Inside a drone's nose, a stabilised camera hangs from a plate on four soft dampers. Datum: the camera's yaw axis, with z = 0 on the plate's underside and -y forward. The dampers stand at (±13, ±14) mm; their necks are 4 mm across and grip 1.2 mm. The yaw motor, 13.5 mm across, bolts up from below with M1.6 threads at (±4, 0), a 3 mm hollow shaft, and its own lead at (0, 4.6). A 34 × 26 mm circuit board lies above at z = 5.5, with 1.6 mm holes at (±13.5, 0). The turning arm carries a lug at 7.2 to 8.8 mm radius, 20° wide, pointing forward, with its top at z = -2.5; it must be stopped 33° either way against 5 mN m. The nose's panel lies at z = -4.8, and 5.6 mm posts stand at (±21.5, -17.5). All moving parts weigh under 35 g. Make 20,000 a year.

Everything the camera hangs from meets here, so the plate should be stiff and light and carry its neighbours' seats itself. I injection mould it in PA6-GF30 and get the bosses and stops for nothing; a cut sheet would need spacers and added stops.

The plate is 34 × 36 mm with 4 mm corners, which leaves 4 mm from each damper's centre to the edge and clears the posts. The dampers' grip sets its thickness at 1.2 mm. The middle has a 3.6 mm hole for the leads through the hollow shaft, two 1.9 mm screw holes and a 2.4 mm hole for the motor's own lead.

Two bosses rise to z = 5.5 for the board, 3.4 mm across at the top, with 1.2 mm pilots for 1.4 mm tapping screws.

Below, two lugs reach down to z = -4, overlapping the arm's lug by 1.5 mm and clearing the panel by 0.8 mm. Their near edges lie 43° from straight ahead, so the arm's 20° lug meets them at 33°. At 8 mm radius, 5 mN m is only 0.6 N. Straight sides, 4 mm deep, would drag in the mould, so the lugs narrow toward their tips with the bosses' 0.6° of draft; that takes 0.05 mm off each side there and moves the stops out by 0.2°.

CAD program (FreeCAD, mm):

```python
"""Gimbal plate."""

import math
import FreeCAD as App
import Part
from FreeCAD import Vector

WALL = 1.2
RIB_DRAFT = 0.6
SMALL_BOSS = 3.0
CLEAR = 1.9
FILLED_PILOT = 1.2  # for 1.4 mm tapping screws in glass-filled nylon
MINI_BORE = 3
MINI_SCREW_R = 4
LEAD_R = 4.6
YAW_Y = -65.5
PLATE_Z, DAMPERS = 59, [(k * 13, YAW_Y + j * 14) for k in (1, -1) for j in (1, -1)]
DAMPER_NECK = 4
YAW_RANGE = (-30, 30)
OVERRUN = 3
YAW_LUG_R, YAW_LUG_H, LUG_ARC = (7.2, 8.8), 4, 20
GIMBAL_BOARD_Z = 64.5
GIMBAL_BOARD_SCREWS = [(k * 13.5, YAW_Y) for k in (1, -1)]


def tan(degrees):
    return math.tan(math.radians(degrees))


def polar(r, degrees):
    return r * math.cos(math.radians(degrees)), r * math.sin(math.radians(degrees))


def rod(u, v, start, end, d, draft=0):
    """A pin or hole of diameter d at its end, which grows by the draft toward its start."""
    base, way, length = Vector(u, v, start), Vector(0, 0, end - start), abs(end - start)
    if draft:
        return Part.makeCone(d / 2 + length * tan(draft), d / 2, length, base, way)
    return Part.makeCylinder(d / 2, length, base, way)


def boss(u, v, root, tip, d):
    return rod(u, v, root, tip, d, RIB_DRAFT)


def sector(r0, r1, a0, a1, root, tip, draft):
    """A piece of a ring with these sizes at its root, which narrows by the draft toward its tip."""
    inset = abs(tip - root) * tan(draft)
    corners = [Vector(*polar(r, a), root) for r, a in ((0, a0), (2 * r1, a0), (2 * r1, a1))]
    wedge = Part.makePolygon(corners + corners[:1])
    # Moving the wedge outward along its middle brings both sides in by the inset
    shift = inset / math.sin(math.radians((a1 - a0) / 2))
    end = wedge.translated(Vector(*polar(shift, (a0 + a1) / 2), tip - root))
    disc = rod(0, 0, root, tip, 2 * (r1 - inset), draft)
    ring = disc.cut(rod(0, 0, tip, root, 2 * r0, draft))
    return ring.common(Part.makeLoft([wedge, end], True, True))


def lug(radii, middle, root, tip):
    """A stop beside a small motor."""
    return sector(*radii, middle - LUG_ARC / 2, middle + LUG_ARC / 2, root, tip, RIB_DRAFT)


width, depth = 2 * DAMPERS[0][0] + 8, 2 * (DAMPERS[0][1] - YAW_Y) + 8
plate = Part.makeBox(width, depth, WALL, Vector(-width / 2, -depth / 2, 0))
plate = plate.makeFillet(4, [e for e in plate.Edges if e.BoundBox.ZLength > WALL / 2])

holes = [rod(x, y - YAW_Y, -1, WALL + 1, DAMPER_NECK) for x, y in DAMPERS]
holes += [rod(x, 0, -1, WALL + 1, CLEAR) for x in (MINI_SCREW_R, -MINI_SCREW_R)]
holes.append(rod(0, LEAD_R, -1, WALL + 1, 2 * 1.2))
holes.append(rod(0, 0, -1, WALL + 1, MINI_BORE + 2 * 0.3))
plate = plate.cut(holes)

bosses = [boss(x, y - YAW_Y, WALL, GIMBAL_BOARD_Z - PLATE_Z, SMALL_BOSS + 0.4) for x, y in GIMBAL_BOARD_SCREWS]
lugs = [lug(YAW_LUG_R, -90 + angle + math.copysign(OVERRUN + LUG_ARC, angle), 0.5, -YAW_LUG_H) for angle in YAW_RANGE]
plate = plate.multiFuse(bosses + lugs).removeSplitter()
plate = plate.cut([rod(x, y - YAW_Y, -1, 9, FILLED_PILOT) for x, y in GIMBAL_BOARD_SCREWS])

result = plate.removeSplitter()
Part.show(result)
```
